A spoke-magnet rotor, 116 mm across, needs a plate at each end to tie its eight steel poles, which thin necks alone join to the hub, to the shaft: 8,000 plates a year. About the shaft's axis, the seat is 40.05 mm js5 in steel, with a 49 mm collar that stops the front plate and a 2 mm wide grinding relief beside that collar. Eight 6 mm rods, one per pole, arrive at 45 mm radius and are bonded in. The pair carries 80 N m peak with the rotor at 100 °C, and no keyway is available. The plates touch poles of both polarities and must not short the magnets. Each rotor also needs somewhere to add balancing weight at either end. Coil ends begin at 60 mm radius.

Touching both polarities rules out plain steel, so the plate is stainless 304, laser-cut from 8 mm sheet and then bored. It is shrunk on. A 40 mm JS7 bore on the 40.05 mm seat gives at least 0.032 mm of interference. Stainless grows more than the shaft and loses about 0.019 mm of that at 100 °C. The remaining 0.013 mm presses with about 28 MPa; over the 6 mm left beside the relief, at 0.15 friction, that holds about 60 N m per plate.

The 112 mm outside covers the magnets' ends but stays 4 mm inside the coil ends. Rod holes are reamed to 6.03 mm, a close fit with room for adhesive. Between them, at 48 mm radius, eight M8 holes take set screws as balancing weights. A 0.5 mm chamfer on one side of the bore leads it onto the seat.

CAD program (OpenSCAD, mm):

```openscad
// End plate.

$fn = 192;

LEAD_IN = 0.5;
PACK_D = 40;
POLES = 8;
ROTOR_ROD_D = 6;
ROTOR_ROD_R = 45;
ROTOR_ROD_PLAY = 0.03;
// M8 set screws go into the balancing holes as each rotor needs them
PLATE_D = 112;
PLATE_T = 8;
BALANCE_D = 8;
BALANCE_R = 48;

bore = PACK_D / 2;
rim = PLATE_D / 2;
c = LEAD_IN;
eps = 0.01;

// A ring of through holes of diameter d, on radius r.
module holes(d, r, start = 0) {
    for (i = [0 : POLES - 1])
        rotate([0, 0, start + i * 360 / POLES])
            translate([r, 0, -eps])
                cylinder(d = d, h = PLATE_T + 2 * eps);
}

difference() {
    // (radius, z) corners, revolved about Z
    rotate_extrude()
        polygon([[bore + c, 0], [rim, 0], [rim, PLATE_T], [bore, PLATE_T], [bore, c]]);
    holes(ROTOR_ROD_D + ROTOR_ROD_PLAY, ROTOR_ROD_R);
    holes(BALANCE_D, BALANCE_R, 180 / POLES);
}
```
